At the tail of a chip conveyor the hinged belt turns upward round an axle, and its cleats carry fines and coolant round with them; a cover must close this end between two side walls, 566 mm apart inside, whose ends are rounded at 60 mm about the axle. The trough's floor ends under the axle with its top face 57 mm below the axis, the cleats' tips pass up to 54.5 mm from the axis, and from above the axle onward the trough stays open for chips and for the hands that clean it. Water-based coolant wets the cover, a jammed belt can push along it with 1,580 N, and the yearly need is 200.

What the cleats push along the floor has to follow them round the bend without a step. So the cover is a half round with a 57 mm inside radius: it carries on from the floor's top face and stays at least 2.5 mm clear of the tips. Folded facets would leave corners outside the sweep, where fines settle.

It is 3 mm S235 sheet, laser cut, rolled and painted. The outside radius of 60 mm is flush with the walls' rounded ends, and the length of 566 mm fills the space between them.

A jam pushes along the curve, and the cover is held along both curved edges, each π × 58.5 = 184 mm long. The shear there is 1,580 / (2 × 184 × 3) = 1.4 N/mm², so it needs no stiffening.

The cover ends straight above the axle. Hands reach over that edge, so both its corners are broken by 0.4 mm.

The model, in OpenSCAD:

```openscad
// Tail cover.

$fn = 360;

T = 3;  // casing and pan
SHEET_BREAK = 0.4;  // ground on the open cut edges of pieces that are too large to tumble
CASE_W = 572;
TROUGH_H = 120;
HALF = CASE_W / 2;
INSIDE = HALF - T;
eps = 0.01;

module tail_cover_profile() {
    difference() {
        circle(TROUGH_H / 2);
        circle(TROUGH_H / 2 - T);
        translate([0, -TROUGH_H / 2 - eps])
            square([TROUGH_H, TROUGH_H + 2 * eps]);
    }
}

// corner at the origin, with the sheet to the left and below
module edge_break() {
    polygon([
        [eps, -SHEET_BREAK - eps],
        [eps, eps],
        [-SHEET_BREAK - eps, eps]
    ]);
}

rotate([90, 0, 90])
    linear_extrude(height = 2 * INSIDE, center = true)
        difference() {
            tail_cover_profile();
            // the edges over the belt
            translate([0, TROUGH_H / 2])
                edge_break();
            translate([0, TROUGH_H / 2 - T])
                mirror([0, 1])
                    edge_break();
        }
```
